- Drives the first gear stage of a robot's elbow from a servo motor.
- Datum: the motor's mounting face, distances outwards along the shaft.
- Shaft: 19 mm diameter, 36 mm long, with a 6 mm parallel key from 10 to 35 mm.
- Mating wheel: module 1.5, 83 straight teeth, 20° pressure angle, teeth from 22 to 34 mm, axis 81 mm from the motor's.
- The housing leaves a round bore of 46 mm about the shaft, and the pinion enters through it on the motor.
- Peak torque 6.2 N m, in both directions, at up to 3,550 rpm.
- It must not creep along the shaft.
- Runs in grease.
- 300 needed each year.

The centre distance fixes the teeth: 2 × 81 / 1.5 − 83 = 25. The tip circle is 40.5 mm and passes the 46 mm bore. A 14 mm face overlaps the 12 mm wheel by 1 mm at each end, so small errors along the shaft cost no contact.

At 6.2 N m the tooth force is 6.2 / 0.01875 = 330 N, and bending about 330 / (12 × 1.5 × 0.34) = 54 MPa. Wear decides the material, so the steel is carburised after hobbing and the bore is then ground. Each tooth is thinned by 0.06 mm to leave room for what hardening distorts.

The keyway leaves at least 4.2 mm under the tooth roots. A set screw can't go through the teeth, so a hub of 32 by 10 mm on the motor's side carries an M6 thread opposite the key. It holds the pinion lengthways while the key takes the torque.

The part in CadQuery (millimetres):

```python
"""J3 pinion. z = 0 is the end of the teeth at the hub, 21 mm out from the motor's mounting face; +z points outwards along the shaft."""

import math
import cadquery as cq

LEAD_IN = 0.5
BACKLASH = 0.04  # of the module, off each gear; it takes up what the teeth grow and warp in hardening

module, teeth, width = 1.5, 25, 14
radius = module * teeth / 2
tip = module * (teeth + 2)

shaft, key = 19, 6
keyway = shaft / 2 + 2.8
hub, length, screw = 32, 10, 6  # diameter, length, set screw


def polar(radius, angle):
    return radius * math.cos(math.radians(angle)), radius * math.sin(math.radians(angle))


def toothed(section, flank):
    """A wheel's section from four points (radius, half angle) of a flank: root, foot, middle and tip."""
    for k in range(teeth):
        up, down = ([polar(r, 360 * k / teeth + side * math.degrees(a)) for r, a in flank] for side in (-1, 1))
        section = section.lineTo(*up[0]) if k else section.moveTo(*up[0])
        section = (
            section.lineTo(*up[1])
            .threePointArc(up[2], up[3])
            .lineTo(*down[3])
            .threePointArc(down[2], down[1])
            .lineTo(*down[0])
        )
    return section.close()


def spur_teeth(blank):
    """Cuts involute teeth of 20 degrees into the blank, with a tooth on +x."""
    base, root = radius * math.cos(math.radians(20)), radius - 1.25 * module

    def unrolled(r):
        a = math.acos(min(base / r, 1))
        return math.tan(a) - a

    def half(r):
        return (math.pi / 2 - BACKLASH) / teeth + unrolled(radius) - unrolled(r)

    flank = [(r, half(r)) for r in (root, max(base, radius - module), radius, tip / 2 + 0.1)]
    gaps = toothed(cq.Workplane("XY").circle(tip / 2 + 1), flank).extrude(width)
    return blank.cut(gaps)


# Points (r, z), with a chamfer on each outer corner
profile = [
    (shaft / 2 + LEAD_IN, -length),
    (hub / 2 - LEAD_IN, -length),
    (hub / 2, -length + LEAD_IN),
    (hub / 2, 0),
    (tip / 2 - LEAD_IN, 0),
    (tip / 2, LEAD_IN),
    (tip / 2, width - LEAD_IN),
    (tip / 2 - LEAD_IN, width),
    (shaft / 2 + LEAD_IN, width),
    (shaft / 2, width - LEAD_IN),
    (shaft / 2, -length + LEAD_IN),
]
part = cq.Workplane("XZ").polyline(profile).close().revolve(360, (0, 0, 0), (0, 1, 0))
part = spur_teeth(part)

part = part.cut(
    cq.Workplane("XY", origin=(0, 0, -length)).box(keyway, key, length + width, centered=(False, True, False))
)

# Tapped into the hub from the side opposite its key
part = part.cut(cq.Workplane("YZ", origin=(0, 0, -length / 2)).circle(screw / 2).extrude(-(hub / 2 + 1)))

result = part
```
